One motor moves both sides of a wide table through a line of shafting. This part is the left and longer length; a coupling joins it to the right one. Positions are from its left end.

- Ball bearings of 10 mm bore at 5 to 13 and 273 to 281 mm, a light push fit.
- Set-screwed collar, screw at 17.5.
- Table pulley centred at 42, set screw at 29.
- Motor pulley centred at 293, set screw at 306.
- Clamp coupling from 322 on; the other shaft begins at 340.
- Peak torque to the table pulley 0.72 N·m; belt pull there about 150 N sideways. Pulley pitch radius 9.55 mm.
- Wind-up should cost the table less than 0.05 mm.
- Pulleys, collar and coupling have 10 mm bores too; the pulleys must come off again in service.
- Yearly need: 200.

Bearings and pulleys all have a 10 mm bore, so ground and hardened 10 mm shafting needs no turning. It is sawn to 336 mm, which puts 14 mm into the coupling and leaves a 4 mm gap to the other shaft.

Wind-up over the 251 mm between the pulleys is 716 x 251 / (80,000 x 982) = 0.0023 rad, or 0.02 mm at the belt. Bending at the table pulley, 33 mm from the nearer bearing's middle, is 4,340 N·mm / 98 mm³ = 44 MPa.

Three flats, 8 mm long and 0.5 mm deep, lie under the set screws, all on one side. A screw's burr stays below the ground surface there, so a pulley still slides off.

Both ends have 0.5 mm lead-ins. A sawn edge would score the bearings' bores as the shaft is pressed in.

The model, in build123d:

```python
"""Cross shaft, along x. Its left end is at x = -278, so a position from that end is x + 278."""

from build123d import *

CUT = Mode.SUBTRACT


def both(width, middle=0):
    return middle - width / 2, middle + width / 2


LEAD_IN = 0.5
B6000 = (10, 26, 8)
SET_SCREW_Z = -13
FLAT = 0.5
BED_X = both(512)
Y_RAIL_S = -14
Y_BELT_S = 20
SHAFT_ENDS = (-278, 288)
SPLIT_X = 60
SPLIT_GAP = 4
PILLOW_T = 10
Y_LOOP_X = 15
SHAFT_PULLEY_X, COLLAR_SCREW = (BED_X[0] + Y_BELT_S, BED_X[1] + Y_BELT_S, Y_LOOP_X), 4.5
COLLAR_X = (BED_X[0] + Y_RAIL_S + PILLOW_T / 2, BED_X[1] + Y_RAIL_S - PILLOW_T / 2)
SHAFT_FLAT_X = [x + SET_SCREW_Z for x in SHAFT_PULLEY_X[:2]] + [Y_LOOP_X - SET_SCREW_Z, COLLAR_X[0] + COLLAR_SCREW, COLLAR_X[1] - COLLAR_SCREW]
TO_RIGHT = Rot(0, 90, 0)


def block(x, y, z, mode=Mode.ADD):
    with Locations((sum(x) / 2, sum(y) / 2, sum(z) / 2)):
        Box(abs(x[1] - x[0]), abs(y[1] - y[0]), abs(z[1] - z[0]), mode=mode)


def disc(d, z, at=((0, 0),), mode=Mode.ADD):
    with Locations(*[(x, y, sum(z) / 2) for x, y in at]):
        Cylinder(d / 2, abs(z[1] - z[0]), mode=mode)


left = SHAFT_ENDS[0]
right = SPLIT_X - SPLIT_GAP / 2

d = B6000[0]
with BuildPart() as shaft:
    with Locations(TO_RIGHT):
        disc(d, (left, right))
    chamfer(shaft.edges().filter_by(GeomType.CIRCLE), LEAD_IN)
    for x in SHAFT_FLAT_X:  # flats for the set screws
        if left < x < right:
            block(both(8, x), both(d), (d / 2 - FLAT, d), CUT)

result = shaft.part
```
